This is the last gear of the motor drive that charges the closing springs. It runs free on a hub on the cam shaft and takes the shaft along by a pawl on its side.

It meshes with a pinion of 17 teeth, module 2.5, 20° pressure angle, 20 mm face, at 81.25 mm centres. In the middle it takes a bronze bush, 60 mm outside and 20 mm long, which has 20.6 mm between its end stops.

The pawl turns on a stud with a 10 mm shank, 45 mm from the axis. The post for the pawl's spring has an 8 mm shank and stands 47.8 mm from the axis, 33° behind the stud in the direction of turning. Both shanks are to be held firmly, the stud's over 18 mm.

A fixed pin beside the gear comes to 64 mm from the axis. Torque reaches 190 N m at 25° per second; the pawl then loads its stud with 5.8 kN, 4.3 mm off the gear's face. 10,000 charges, 400 gears a year.

Pinion and centre distance settle the teeth: 2 × 81.25 / 2.5 − 17 gives 48, so the pitch circle is 120 mm and the tips reach 62.5 mm, 1.5 mm clear of the fixed pin.

At 60 mm radius, 190 N m is 3.2 kN on the teeth. Over a 20 mm face that bends a tooth to roughly 160 MPa. The pawl's stud asks as much: 5.8 kN, 13.3 mm from the middle of its 18 mm seat, presses the hole's edge with nearly 180 MPa. I choose 42CrMo4 bar, bought quenched and tempered. It bears both and can still be hobbed and reamed, and with no hardening afterwards the holes stay where they were made.

The gear is a plain disc, 20 mm thick like the pinion and the bush. It is turned and bored to 60 mm, then hobbed on that bore, so the teeth run true to the bush. The 10 and 8 mm holes are reamed through; the outer one leaves 5 mm to the tooth roots.

CAD program (FreeCAD, mm):

```python
"""Cam gear."""

import math
import FreeCAD as App
import Part
from FreeCAD import Vector


def polar(radius, angle):
    return Vector(radius * math.cos(math.radians(angle)), radius * math.sin(math.radians(angle)), 0)


def heading(vector):
    return math.degrees(math.atan2(vector.y, vector.x)) % 360


CAM_GEAR = (2.5, 48, 20)
BACKLASH = 0.15
CARRIER_BUSH = (60, 55, 20)
PAWL = Vector(45, 0, 0)
PAWL_TAIL = polar(24, -45)
PAWL_SPRING_L = 18
PAWL_SPRING_WAY = polar(1, heading(PAWL_TAIL) - 90)
PAWL_SEAT = polar(15, heading(PAWL_TAIL)) + PAWL_SPRING_WAY * 2
PAWL_POST = PAWL + PAWL_SEAT + PAWL_SPRING_WAY * (PAWL_SPRING_L + 2)
Z = Vector(0, 0, 1)
ORIGIN = Vector(0, 0, 0)


def arc(radius, start, end):
    return Part.Arc(*[polar(radius, angle) for angle in (start, (start + end) / 2, end)]).toShape()


def gear(module, teeth):
    """Involute teeth of 20 degrees, one of them on the x axis."""
    pitch = module * teeth / 2
    base, root, tip = pitch * math.cos(math.radians(20)), pitch - 1.25 * module, pitch + module

    def half_tooth(radius):
        roll = [math.tan(a) - a for a in (math.radians(20), math.acos(min(base / radius, 1)))]
        return math.degrees((math.pi * module / 2 - BACKLASH) / (2 * pitch) + roll[0] - roll[1])

    radii = [max(base, root) + (tip - max(base, root)) * k / 4 for k in range(5)]

    def flank(at, hand):
        """Edges of one side of a tooth, from root to tip."""
        side = []
        if root < base:
            side.append(Part.makeLine(*(polar(r, at + hand * half_tooth(r)) for r in (root, base))))
        curve = Part.BSplineCurve()
        curve.interpolate([polar(r, at + hand * half_tooth(r)) for r in radii])
        side.append(curve.toShape())
        return side

    edges = []
    for at in [k * 360 / teeth for k in range(teeth)]:
        edges.extend(flank(at, -1))
        edges.append(arc(tip, at - half_tooth(tip), at + half_tooth(tip)))
        edges.extend(reversed(flank(at, 1)))
        edges.append(arc(root, at + half_tooth(root), at + 360 / teeth - half_tooth(root)))
    return Part.Face(Part.Wire(edges))


def plate(face, thickness):
    """Extrudes the face evenly to both sides."""
    upper = face.extrude(Z * (thickness / 2))
    lower = face.extrude(Z * (-thickness / 2))
    return upper.fuse(lower).removeSplitter()


def drill(shape, d, *points):
    """Holes through all."""
    for point in points:
        shape = shape.cut(Part.makeCylinder(d / 2, 4000, point - Z * 2000, Z))
    return shape


def carrier_holes(shape):
    """Seats of the bush, and of a pawl's stud and post."""
    shape = drill(shape, CARRIER_BUSH[0], ORIGIN)
    shape = drill(shape, 10, PAWL)
    return drill(shape, 8, PAWL_POST)


part = plate(gear(*CAM_GEAR[:2]), CAM_GEAR[2])
part = carrier_holes(part)

result = part
Part.show(result)
```
